At the rear of a spindle's drawbar, one part must take the clamp springs, the push that releases the tool, and a position reading. Distances run back from the face where the springs bear, at rest.
- Disc springs, 23 x 10.2 mm, push rearward with up to 2.57 kN.
- Drawbar: M8 thread, 12 long, with a 10.1 mm shoulder at the spring face. Cleaning air comes through its 3 mm bore.
- Shaft bore, 23.6 mm, from 12 ahead of the face to 13 behind; the part is guided here.
- A 16 mm ram waits at 29 and needs about 1 mm of gap. It pushes the part 8.5 forward with 3.4 kN.
- A distance sensor, 5 mm across and reading 0 to 2 mm, points at the axis at 17, its tip at radius 12.
- Turns at 25,000 rpm; 300 a year.

The sensor looks sideways, so the stroke has to become a change of radius. The rear 14 mm is therefore a cone, from 23.6 down to 20 mm. Over the 8.5 mm stroke the sensor's gap opens from 0.6 to 1.7 mm, inside its 2 mm range.

The front 14 mm is a cylinder with 0.025 mm of play in the shaft bore. It stays guided over the whole stroke and keeps the drawbar central at speed.

The total length of 28 leaves the ram its 1 mm gap. Springs, bore and ram all wear the surface, so the part is turned from 42CrMo4, nitrided to 55 HRC and ground on the guide. The M8 thread is kept out of the nitriding and stays tough.

A 3 mm bore carries the air through. Two 3 mm holes in the rear face take a pin spanner.

CAD program (OpenSCAD, mm):

```openscad
// Drawbar cap. Seat of the disc springs and anvil of the ram. The analogue sensor reads the stroke off its cone: the control is taught
// 0 as empty, 1 to 3 as clamped and over 8.2 as released.

$fn = 96;
eps = 0.01;

function polar(r, angle) = [r * cos(angle), r * sin(angle)];

function circle_of(r, count, start = 0) =
    [for (i = [0 : count - 1]) polar(r, start + 360 * i / count)];

PLAY = 0.1;
ROD_D = 8;
ROD_THREAD_L = 12;
ROD_BORE = 3;
PLUNGER_D = 23.6;
PLUNGER_H = 28;
TARGET_D = 20;
TARGET_H = 14;
PLUNGER_PINS = circle_of(7, 2);  // holes for a pin spanner
PIN_D = 3;
PIN_DEPTH = 2.2;

// Solid round piece from its outside, as [diameter, height], rising.
module turned(outside) {
    rotate_extrude()
        polygon([
            [0, outside[0][1]],
            for (p = outside) [p[0] / 2, p[1]],
            [0, outside[len(outside) - 1][1]]
        ]);
}

// Flat-bottomed holes, open at z0 and ending at z1.
module pockets(places, d, z0, z1) {
    for (p = places)
        translate([p[0], p[1], z0])
            rotate([z1 < z0 ? 180 : 0, 0, 0])
                translate([0, 0, -eps])
                    cylinder(d = d, h = abs(z1 - z0) + eps);
}

// Length of a 140 degree drill point.
function point(d) = d / 2 * tan(20);

// Blind holes from z0, at full diameter to z1.
module drilled(places, d, z0, z1) {
    depth = abs(z1 - z0);
    for (p = places)
        translate([p[0], p[1], z0])
            rotate([z1 < z0 ? 180 : 0, 0, 0])
                rotate_extrude()
                    polygon([[0, -eps], [d / 2, -eps], [d / 2, depth], [0, depth + point(d)]]);
}

// Blind threads from z0 to z1, drilled three pitches deeper.
module tapped(places, d, pitch, z0, z1) {
    pockets(places, d, z0, z1);
    drilled(places, round((d - pitch) * 10) / 10, z0, z1 + 3 * pitch * (z1 > z0 ? 1 : -1));
}

PLUNGER_OUT = [
    [PLUNGER_D - PLAY / 4 - 2 * 0.5, 0],
    [PLUNGER_D - PLAY / 4, 0.5],
    [PLUNGER_D - PLAY / 4, PLUNGER_H - TARGET_H],
    [TARGET_D, PLUNGER_H]
];

difference() {
    turned(PLUNGER_OUT);
    tapped([[0, 0]], ROD_D, 1.25, 0, ROD_THREAD_L + 2);
    pockets([[0, 0]], ROD_BORE, 0, PLUNGER_H + eps);
    drilled(PLUNGER_PINS, PIN_D, PLUNGER_H, PLUNGER_H - PIN_DEPTH);
}
```
